This plate is the face of a small toy robot that children assemble. It also ties the robot's two plywood side walls together. Datum: middle of its lower edge on the front face, x across, z up.

- Walls: 3 thick, centred at x = ±33. Each brings two springy tabs, 9.5 high and 3 long, centred at z = 14 and 61. They are pressed in by hand.
- A 3 mm top plate rests on this plate at z = 75. It has openings 9 wide and 3.2 deep at x = ±19.5, in line with this plate.
- Behind this plate, above each opening, stands an ornament. A 2.3 mm screw enters it from the front at z = 81.5.
- A switch in one wall is open to the front and must be held in. Its bezel reaches x = 36.5, from z = 33.5 to 54.5.
- The wheels, which reach past this plate, begin at x = ±49.5.
- A hand may press on the top with 50 N.
- It should show a friendly face and a control panel.
- 20,000 a year.

The plate has to look like the walls and grip their tabs, so it is 3 mm plywood, and the tabs end flush. A laser cuts the outline and engraves the controls in one setting.

It is 75 wide, which covers the switch's bezel by 1 mm and stays 12 mm clear of the wheels. The four slots are 3.2 wide for thick sheets, and 9.41 long, so that the 9.5 tabs grip along their length. If all 50 N reaches the tabs, each bears 12.5 N on 9 mm², 1.4 MPa.

Two lugs, 8.5 wide and 10 high, rise through the top plate's openings. Each has a 2.4 hole for the screw, with 2.3 mm of wood above it.

The eyes, 8.5 across, and the smile are cut through. Sliders, grille and border are only grooves, 0.3 wide and 0.3 deep, so they don't weaken the plate.

The model, in CadQuery:

```python
"""Front plate, lying on its back: x across, y up from the lower edge (the brief's z), z from the back face to the engraved front."""

import cadquery as cq

SIDES = (1, -1)  # the robot's left, then its right
PLY = 3
WIDTH = 75
HEIGHT = 75
WALL_X = 33  # middle of each wall
CORNER_R = 3
TAB = 9.5
TAB_GRIP = 0.09  # set for each batch of plywood by a test cut
SLOT_W = 3.2  # takes the thickest sheet
FRONT_TABS_Z = (14, 61)
CLEAR_D = 2.4
EYE_D, EYE_PITCH, EYE_Z = 8.5, 25, 54.2
SMILE_D = 8.5
SMILE_W = 2.2  # width of the slot that the laser cuts
LUG_X, LUG_W, LUG_H, LUG_R = 19.5, 8.5, 10, 2
LUG_SCREW_Z = 81.5
GROOVE, GROOVE_DEPTH = 0.3, 0.3
BORDER = 63
CONSOLE_W, CONSOLE_H, CONSOLE_Z, CONSOLE_RIM = 57, 37, 27.5, 3
DIVIDER_X = 10.5
GRILLE_X, GRILLE_PITCH, GRILLE_D, GRILLE_COLUMNS, GRILLE_ROWS = -7.7, 5.1, 3, 6, 5
SLIDERS = ((14.8, 32), (20.8, 22))  # x of each track, z of its knob
TRACK_W, TRACK_H = 2, 25
KNOB_W, KNOB_H = 5, 2


def face_engraving():
    """Border, console and sliders: boxes as (x, y, width, height)."""
    boxes = [
        (0, HEIGHT / 2, BORDER, BORDER),
        (0, CONSOLE_Z, CONSOLE_W, CONSOLE_H),
        (0, CONSOLE_Z, CONSOLE_W - 2 * CONSOLE_RIM, CONSOLE_H - 2 * CONSOLE_RIM),
    ]
    for x, knob_z in SLIDERS:
        boxes.append((x, knob_z, KNOB_W, KNOB_H))
        for way in SIDES:
            near, far = knob_z + way * KNOB_H / 2, CONSOLE_Z + way * TRACK_H / 2
            boxes.append((x, (near + far) / 2, TRACK_W, abs(far - near)))
    return boxes


def box_groove(x, y, width, height):
    """The engraved outline of a box, in the upper face of the plate."""
    return (
        cq.Workplane("XY", origin=(x, y, PLY))
        .rect(width + GROOVE, height + GROOVE)
        .rect(width - GROOVE, height - GROOVE)
        .extrude(-GROOVE_DEPTH)
    )


lugs = (
    cq.Workplane("XY")
    .pushPoints([(side * LUG_X, HEIGHT + LUG_H / 2) for side in SIDES])
    .rect(LUG_W, LUG_H)
    .extrude(PLY)
    .edges("|Z and >Y")
    .fillet(LUG_R)
)
holes = (
    cq.Workplane("XY")
    .pushPoints([(side * LUG_X, LUG_SCREW_Z) for side in SIDES])
    .circle(CLEAR_D / 2)
    .extrude(PLY)
)
slots = (
    cq.Workplane("XY")
    .pushPoints([(side * WALL_X, z) for side in SIDES for z in FRONT_TABS_Z])
    .rect(SLOT_W, TAB - TAB_GRIP)
    .extrude(PLY)
)

# smile and eyes
smile_r = SMILE_D / 2
smile_inner_r = smile_r - SMILE_W
smile = (
    cq.Workplane("XY", origin=(0, EYE_Z, 0))
    .moveTo(-smile_r, 0)
    .threePointArc((0, -smile_r), (smile_r, 0))
    .lineTo(smile_inner_r, 0)
    .threePointArc((0, -smile_inner_r), (-smile_inner_r, 0))
    .close()
    .extrude(PLY)
)
eyes = (
    cq.Workplane("XY")
    .pushPoints([(side * EYE_PITCH / 2, EYE_Z) for side in SIDES])
    .circle(EYE_D / 2)
    .extrude(PLY)
)

divider = (
    cq.Workplane("XY", origin=(DIVIDER_X, CONSOLE_Z, PLY))
    .rect(GROOVE, CONSOLE_H - 2 * CONSOLE_RIM + GROOVE)
    .extrude(-GROOVE_DEPTH)
)
grille = (
    cq.Workplane("XY", origin=(GRILLE_X, CONSOLE_Z, PLY))
    .rarray(GRILLE_PITCH, GRILLE_PITCH, GRILLE_COLUMNS, GRILLE_ROWS)
    .circle((GRILLE_D + GROOVE) / 2)
    .circle((GRILLE_D - GROOVE) / 2)
    .extrude(-GROOVE_DEPTH)
)

plate = (
    cq.Workplane("XY")
    .center(0, HEIGHT / 2)
    .rect(WIDTH, HEIGHT)
    .extrude(PLY)
    .edges("|Z and <Y")
    .fillet(CORNER_R)
    .union(lugs)
    .cut(holes)
    .cut(slots)
    .cut(smile)
    .cut(eyes)
)
for box in face_engraving():
    plate = plate.cut(box_groove(*box))
plate = plate.cut(divider).cut(grille)

result = plate
```
